Owners of a robotic mower change its blade themselves, with bare or gloved hands and no tools. Needed is the nut that clamps it. Distances in mm, downward from the blade's underside.

- The blade is flat to 40 from its axis and 38 wide. Its 16 mm bore is filled by a collar that ends 0.2 above the underside.
- An M8 stud on the axis reaches down 10.5.
- A standard M8 steel nut, 13 across flats and 6.8 high, is to carry the thread.
- Two sprung catches stand beside the blade, opposite each other and 29.5 from the axis. Each is a ramped peg, 4.6 across, that reaches down 1.2. They must click as the nut is tightened and lock it the other way.
- The cutting plane lies 13 down; nothing may reach it.
- Hand torque of 3 N m gives 1.9 kN.
- Grass and stones. 20,000 a year, and spares.

Fingers need a large grip and the stud needs a steel thread, so I mould glass-filled PA6 round the steel nut. The nut then can't fall out or turn.

The top is a disc 58 mm across and 2.5 thick that lies flat on the blade. Its rim has 18 round notches, 5.6 wide. An even number lets both catches drop in together. One notch is 20 degrees, or 0.07 mm of thread, so the clamp can be left close to wherever the hand stops.

The steel nut is narrower than the blade's bore, so its 1.9 kN has to spread outward through the plastic. A hub of 20.4 mm surrounds it and six ribs run out from the hub, which stiffen the disc and give the fingers hold.

The hub ends 10.8 mm below the blade, which covers the stud's tip and stays 2.2 above the cutting plane. The collar stops 0.2 short of the disc, so the pressure falls on the blade.

The model, in CadQuery:

```python
"""Blade clamp. A hand nut, moulded round a steel one. Here z points up from the cutting plane, and the blade's underside lies at z = BLADE_CRANK."""

import math
import cadquery as cq

WALL = 3
BLADE_CRANK = 13
NUT_R = 29
NUT_FLOOR = BLADE_CRANK - 2.5
NUT_NOTCHES = 18


def tan(degrees):
    return math.tan(math.radians(degrees))


def peg(z0, z1, d, draft=1.0):
    """A round boss, d across at z0, that narrows toward z1."""
    high = abs(z1 - z0)
    cone = cq.Solid.makeCone(d / 2, d / 2 - high * tan(draft), high, cq.Vector(0, 0, z0), cq.Vector(0, 0, z1 - z0))
    return cq.Workplane(obj=cone)


def rib(x0, x1, z0, z1, thick=2.0, draft=0.5):
    """A rib along x from x0 to x1 that is thick at z0 and narrows toward z1."""
    lean = abs(z1 - z0) * tan(draft)
    return (
        cq.Workplane("XY", origin=((x0 + x1) / 2, 0, z0))
        .rect(x1 - x0, thick)
        .workplane(offset=z1 - z0)
        .rect(x1 - x0 - 2 * lean, thick - 2 * lean)
        .loft(ruled=True, combine=False)
    )


M8_FLATS, M8_HIGH = 13, 6.8

seat, low = NUT_FLOOR - M8_HIGH, NUT_FLOOR - M8_HIGH - 1.5

notches = (
    cq.Workplane("XY", origin=(0, 0, NUT_FLOOR - 1))
    .polarArray(NUT_R + 0.5, 90, 360, NUT_NOTCHES)
    .circle(5.6 / 2)
    .extrude(BLADE_CRANK - NUT_FLOOR + 2)
)
nut = peg(BLADE_CRANK, NUT_FLOOR, 2 * NUT_R, 2).cut(notches)

nut = nut.union(peg(NUT_FLOOR + 1, low, 20.4))
spoke = rib(8, NUT_R - 4, NUT_FLOOR + 1, low, WALL, 2)
for k in range(6):
    nut = nut.union(spoke.rotate((0, 0, 0), (0, 0, 1), 30 + 60 * k))

hexagon = (
    cq.Workplane("XY", origin=(0, 0, seat))
    .polygon(6, 2 * M8_FLATS / math.sqrt(3))
    .extrude(NUT_FLOOR - seat)
)
bore = cq.Workplane("XY", origin=(0, 0, low - 1)).circle(9 / 2).extrude(BLADE_CRANK - low + 2)
nut = nut.cut(hexagon).cut(bore)

result = nut
```
